- Closes sideways on sheet that lies in line with an air cylinder. Origin on the pivot, closed position: z forward, +x toward the sheet.
- It turns on a 6 mm pin along y, between y = 0 and 9.55. The floor behind its tail is at z = -32.5, with an R3.2 corner at y = 9.55.
- A 6.3 mm roller works it, moving on x = 0 from z = -22, closed, to z = -9, where the jaw must stand open by 50°.
- Sheet of 0.4 to 1 mm must stop the jaw within the roller's first 6 mm, and stay gripped with the drive off, at a friction of 0.1.
- A block, 9 mm in x and 8.5 mm in y, moves with the roller and leads it by 3.4 mm.
- Tip seat: x = -6.6, screw axis z = 21.5, y = 0; lips 12.9 mm apart; M5 thread.
- Worst loads: 600 N on the tip, 810 N from the roller, at z = -16.
- 1,000 a year.

At 1,000 a year I still cast this one: the head sits on y = 0, the arm beside it, and the tail is half as thick, so bar would mostly become chips. The steel is 42CrMo4, which can be hardened along the cam.

The cam slot is 6.5 mm wide, so the roller has 0.2 mm of play, all placed on the opening flank. The first 6 mm form a wedge of about 7.5°, which a friction of 0.1 at roller and slides can hold. A faint R120 curve keeps that angle nearly even as the roller nears the pivot. After the knee an R10 arc opens the jaw to 50°.

The arm's back is straight, at x = -16, and the nose is rounded to R3.5. The tail is 4.7 mm thick where the block passes. Hub and tail end at 8 and 29.5 mm from the pivot. The bore, the tip seat and the wedge's flank are machined in relation to each other, as their errors add up at the tip.

The part in build123d (millimetres):

```python
"""Moving straight jaw."""

import math
from build123d import *

BREAK = 0.3  # lead-ins and broken edges
M5 = 5
BODY_L = 81
COUNTERSINK = 0.3  # the M5 thread's mouth gets twice this on the radius
STROKE = 13
PIVOT_D = 6
CAM_PIN_D = 4
PIN_PLAY = 0.05
SLOT_W, LOCK_OVERRUN = 6.5, 2
SLOT_PLAY = 0.2  # it lies on the flank that opens the jaw, so that none of the lock is lost to it
OVERRUN, SWING_OVERRUN = 0.6, 1.2  # straight and curved slots run on past the stroke, so that no slot's end stops the drive
FIXED_SLOT_W = CAM_PIN_D + 1  # the cam pin passes the fixed jaw freely
KEY_AT = (8.1, -14)  # from the pivot: a stepped pin in the yoke wall holds the fixed jaw's tail
KEY_STEM_D = 4.5
CAM_CLOSED = 22
CAM_OPEN = CAM_CLOSED - STROKE
LOCK_ANGLE, LOCK_L, LOCK_R = 8, 6, 120  # the faint curve keeps the wedge at about 7.5 degrees all along
LOCK_TAKE_UP = 0.1  # the lock lies so far to the closing side, to take up a part of the pins' play on thin sheet
KNEE_FLANK_R, SWING_R = 2.5, 10
KNEE_R = KNEE_FLANK_R + SLOT_W / 2
STRAIGHT_OPENING = 50
JAW_T, TAIL_T, JAW_PLAY = 9.4, 4.7, 0.1
JAW_IN = JAW_PLAY / 2
JAW_OUT = JAW_IN + JAW_T
TAIL_IN = JAW_OUT - TAIL_T
TAIL_R, TAIL_FRONT, TAIL_BACK = 29.5, 7, 6
TAIL_FRONT_R, TAIL_BACK_R, BLEND_R = 1.5, 5, 3
MOVING_HUB = 8
HUB_BOSS = 4.7
STEP_Z = 3
STRAIGHT_REACH, STRAIGHT_BACK = 21.5, 16
HEAD_W, HEAD_HEEL, HEAD_NOSE, ARM_END = 12.7, 8, 9, 7.5  # from the tip's screw
LIP_AT, LIP_BELOW = 6.5, 6
MOVING_NOSE_R, FIXED_NOSE_R, HEEL_R, FIXED_STEP_R = 3.5, 2, 1.5, 1.5
SEAT_PAD, SEAT_RELIEF, CAST_R = 8, 0.3, 0.6
MOVING_THROAT_R = 6
FIXED_SEAT = 7.5
MOVING_SEAT = 6.6
STRAIGHT_MOVING = Plane((0, 0, STRAIGHT_REACH), x_dir=(0, 0, 1), z_dir=(1, 0, 0))


def across(y):
    """The plane at y, for sketches in x and z; it faces -y."""
    return Plane.XZ.offset(-y)


def polar(radius, degrees):
    return Vector(radius * math.cos(math.radians(degrees)), radius * math.sin(math.radians(degrees)))


def nearest(shapes, *points):
    """Of these vertices or edges, the one nearest to each point."""
    return [min(shapes, key=lambda s: (s.center() - Vector(p)).length) for p in points]


def turned(profile):
    """A solid of revolution about z from (radius, z) points."""
    with BuildPart() as part:
        with BuildSketch(Plane.XZ):
            Polygon(*profile, align=None)
        revolve(axis=Axis.Z)
    return part.part


def drilled(d, depth, sink=0.0, angle=140):
    """What a drill takes out below z = 0: the hole, its point and a 90 degree countersink."""
    r = d / 2
    mouth = [(0, 0), (r + sink, 0), (r, -sink)] if sink else [(0, 0), (r, 0)]
    return turned([*mouth, (r, -depth), (0, -depth - r / math.tan(math.radians(angle / 2)))])


LOCK_AT, LOCK_HEADING = Vector(SLOT_PLAY / 2 + LOCK_TAKE_UP, -CAM_CLOSED), polar(1, 90 + LOCK_ANGLE)


def cam_line(opening):
    """The middle of a jaw's slot, from locked to open: the lock, a knee, and an arc round the pivot. A fixed jaw's is straight."""
    with BuildLine() as way:
        if not opening:
            Line((0, -CAM_CLOSED - OVERRUN), (0, OVERRUN - CAM_OPEN))
        else:
            Line(LOCK_AT - LOCK_HEADING * LOCK_OVERRUN, LOCK_AT)
            lock = JernArc(LOCK_AT, LOCK_HEADING, LOCK_R, -math.degrees(LOCK_L / LOCK_R))
            knee, end = lock @ 1 + (lock % 1).rotate(Axis.Z, 90) * KNEE_R, polar(CAM_OPEN, 270 - opening)
            span, centres = (end - knee).length, KNEE_R + SWING_R
            spread = math.degrees(math.acos((span**2 + centres**2 - SWING_R**2) / (2 * span * centres)))
            outward = (end - knee).normalized().rotate(Axis.Z, -spread)
            swing = knee + outward * centres
            beyond = swing + (end - swing).rotate(Axis.Z, -math.degrees(SWING_OVERRUN / SWING_R))
            RadiusArc(lock @ 1, knee + outward * KNEE_R, -KNEE_R)
            RadiusArc(knee + outward * KNEE_R, beyond, SWING_R)
    return way.wire()


def cam_slot(opening, stock=0.0):
    with BuildSketch() as slot:
        SlotArc(cam_line(opening), (SLOT_W if opening else FIXED_SLOT_W) - 2 * stock)
    return slot.sketch


def on_tail(x):
    """The point at x on the round end of a jaw's tail."""
    return Vector(x, -math.sqrt(TAIL_R**2 - x**2))


def on_hub(x, hub):
    return Vector(x, -math.sqrt(hub**2 - x**2))


def straight_outline(hub, throat_r):
    """A straight jaw without its head, its back toward -x."""
    end = STRAIGHT_REACH - ARM_END
    throat = Vector(-math.sqrt(max((hub + throat_r) ** 2 - end**2, 0)), end)
    back, front, neck, crown = on_tail(-TAIL_BACK), on_tail(TAIL_FRONT), on_hub(TAIL_FRONT, hub), throat.normalized() * hub
    with BuildSketch() as outline:
        with BuildLine():
            Polyline(throat - (throat_r, 0), (-STRAIGHT_BACK, end), (-STRAIGHT_BACK, 0))
            TangentArc((-STRAIGHT_BACK, 0), back, tangent=(0, -1))
            RadiusArc(back, front, -TAIL_R)
            Line(front, neck)
            RadiusArc(neck, crown, -hub)
            RadiusArc(crown, throat - (throat_r, 0), throat_r)
        make_face()
        for corner, radius in ((back, TAIL_BACK_R), (front, TAIL_FRONT_R), (neck, BLEND_R)):
            fillet(nearest(outline.vertices(), corner), radius)
    return outline.sketch


def head_outline(back, seat, nose_r):
    """A jaw's head in its tip's frame: the seat between two reliefs, and the lip at its nose."""
    pad, relief = SEAT_PAD / 2, -seat - SEAT_RELIEF
    with BuildSketch() as head:
        Polygon((-HEAD_HEEL, -back), (HEAD_NOSE, -back), (HEAD_NOSE, -LIP_BELOW), (LIP_AT, -LIP_BELOW), (LIP_AT, relief), (pad, relief), (pad, -seat),
                (-pad, -seat), (-pad, relief), (-HEAD_HEEL, relief), align=None)
        fillet(nearest(head.vertices(), (HEAD_NOSE, -back)), nose_r)
        fillet(nearest(head.vertices(), (HEAD_NOSE, -LIP_BELOW)), 2 * BREAK)
    return head.sketch


def heel_corner(back):
    """What rounds a head's heel, where it overhangs the arm."""
    with BuildSketch() as corner:
        with Locations((HEEL_R - HEAD_HEEL, HEEL_R - back)):
            Rectangle(HEEL_R, HEEL_R, align=Align.MAX)
            Circle(HEEL_R, mode=Mode.SUBTRACT)
    return corner.sketch


def thin_zone(moving):
    """Where a jaw has half its thickness, so that its tail passes the block that moves with the roller."""
    size = 2 * BODY_L
    with BuildSketch() as zone:
        with Locations((0, STEP_Z if moving else -HUB_BOSS)):
            Rectangle(size, size, align=(Align.CENTER, Align.MAX))
        if moving:
            Circle(HUB_BOSS, mode=Mode.SUBTRACT)
            with Locations((0, -HUB_BOSS)):
                Rectangle(size, size, align=(Align.MIN, Align.MIN), mode=Mode.SUBTRACT)
            fillet(nearest(zone.vertices(), (-HUB_BOSS, STEP_Z)), TAIL_FRONT_R)
    return zone.sketch


def cast_pocket(outline, floor, way, radius=CAST_R):
    """What a pocket takes out of a jaw, from its filleted floor at y = floor toward way * y."""
    with BuildPart() as pocket:
        with BuildSketch(across(floor)):
            add(outline)
        extrude(amount=JAW_T, dir=(0, way, 0))
        fillet(pocket.edges().filter_by_position(Axis.Y, floor - BREAK, floor + BREAK), radius)
    return pocket.part


def jaw_blank(outline, tip, back, moving, stock=0.0):
    """A jaw before its slot and holes, its origin on the pivot. The moving jaw lies at +y; stock stands on the faces that are machined."""
    side = 1 if moving else -1
    seat, nose_r, step_r = (MOVING_SEAT, MOVING_NOSE_R, CAST_R) if moving else (FIXED_SEAT, FIXED_NOSE_R, FIXED_STEP_R)
    head, corner, step = head_outline(back, seat, nose_r), heel_corner(back), cast_pocket(thin_zone(moving), side * TAIL_IN, -side, step_r)
    middle = Plane(tip.origin, x_dir=tip.x_dir, z_dir=-tip.y_dir)
    with BuildPart() as jaw:
        with BuildSketch(across(side * (JAW_IN - stock))):
            add(outline)
        extrude(amount=JAW_T + 2 * stock, dir=(0, side, 0))
        add(step, mode=Mode.SUBTRACT)
        with BuildSketch(middle):
            add(head)
            if stock:
                with Locations((0, -seat)):
                    Rectangle(SEAT_PAD, 2 * stock)
        extrude(amount=HEAD_W / 2 + stock, both=True)
        with BuildSketch(middle.offset(side * JAW_IN * middle.z_dir.Y)):
            add(corner)
        extrude(amount=HEAD_W, dir=(0, -side, 0), mode=Mode.SUBTRACT)
    return jaw.part


def straight_moving_blank(stock=0.0):
    return jaw_blank(straight_outline(MOVING_HUB, MOVING_THROAT_R), STRAIGHT_MOVING, STRAIGHT_BACK, True, stock)


blank = straight_moving_blank()
tip = STRAIGHT_MOVING
back = STRAIGHT_BACK
opening = STRAIGHT_OPENING

slot, side = cam_slot(opening), 1 if opening else -1
with BuildPart() as jaw:
    add(blank)
    with BuildSketch(Plane.XZ):
        add(slot)
    extrude(amount=2 * JAW_T, both=True, mode=Mode.SUBTRACT)
    for y, way in ((JAW_OUT, side), (JAW_IN, -side)):
        with Locations(Plane((0, side * y, 0), z_dir=(0, way, 0))):
            add(drilled(PIVOT_D + PIN_PLAY, JAW_T, BREAK), mode=Mode.SUBTRACT)
    with Locations(Plane(tip.origin - tip.z_dir * back, z_dir=-tip.z_dir)):
        add(drilled(M5, back - LIP_BELOW, 2 * COUNTERSINK), mode=Mode.SUBTRACT)
    if not opening:
        with Locations(across(-JAW_OUT)), Locations(KEY_AT):
            add(drilled(KEY_STEM_D, JAW_T, BREAK), mode=Mode.SUBTRACT)

result = jaw.part
```
